The front edge of an equipment hood's lid, a 1.5 mm stainless sheet of about 6.5 kg, needs something to rest on and screw to. The hood is 997 mm wide inside. Four M4 screws come down through the lid 14.5 mm behind the inner face of the hood's front wall, at 150 and 450 mm either side of the middle. A knock-out in that wall has its top edge 16.5 mm below the lid's underside and must stay free. Cables run along here too, on adhesive mounts 19 mm square that need a flat surface facing down. Technicians reach past it to the controls with the lid off. It is welded to the wall, and 120 are made a year.

A plain angle does all of this: one flange under the lid, one leg down the wall. It is laser-cut from 1.5 mm 304 and folded once, the same gauge as the hood, so the two weld evenly.

The top flange is 25 mm wide. Underneath, the fold takes up the first 3 mm, which leaves 22 mm flat for the 19 mm cable mounts. More width would only narrow the opening that hands reach through.

The leg is 12 mm high. It gives the weld a straight edge on the wall and ends 4.5 mm above the knock-out.

The lid's screws need more thread than 1.5 mm of sheet offers, so the flange has four 5.4 mm holes for pressed-in M4 clinch nuts. Their centres lie 10.5 mm from the free edge. The ledge is 980 mm long, 8.5 mm short of the hood's side at each end.

CAD program (FreeCAD, mm):

```python
"""Lid ledge."""

import math

import FreeCAD as App
import Part
from FreeCAD import Vector

SHEET = 1.5
CLINCH_HOLE = {4: 5.4, 5: 6.4}
OVERHANG = 50  # the hood's front face stands so far before the line y = 0 of LID_SCREWS
FACE_IN = SHEET - OVERHANG  # inner side of the hood's face
LEDGE = 25
LEDGE_DROP = 12
LEDGE_L = 980
LID_SCREWS = [(x, y) for y in (-34, 486) for x in (-450, -150, 150, 450)]


def point(y, z):
    """A point of the section at the ledge's left end."""
    return Vector(-LEDGE_L / 2, y, z)


# The bend has the inner radius SHEET and the outer radius 2 * SHEET about one centre
bend = 2 * SHEET
outer_mid = bend - 2 * SHEET * math.sqrt(0.5)
inner_mid = bend - SHEET * math.sqrt(0.5)

section = Part.Wire([
    Part.makeLine(point(LEDGE, 0), point(bend, 0)),
    Part.Arc(point(bend, 0), point(outer_mid, -outer_mid), point(0, -bend)).toShape(),
    Part.makeLine(point(0, -bend), point(0, -LEDGE_DROP)),
    Part.makeLine(point(0, -LEDGE_DROP), point(SHEET, -LEDGE_DROP)),
    Part.makeLine(point(SHEET, -LEDGE_DROP), point(SHEET, -bend)),
    Part.Arc(point(SHEET, -bend), point(inner_mid, -inner_mid), point(bend, -SHEET)).toShape(),
    Part.makeLine(point(bend, -SHEET), point(LEDGE, -SHEET)),
    Part.makeLine(point(LEDGE, -SHEET), point(LEDGE, 0)),
])
ledge = Part.Face(section).extrude(Vector(LEDGE_L, 0, 0))

holes = [
    Part.makeCylinder(CLINCH_HOLE[4] / 2, 3 * SHEET, Vector(x, y - FACE_IN, -2 * SHEET))
    for x, y in LID_SCREWS
    if y < 0
]
result = ledge.cut(holes)
Part.show(result)
```
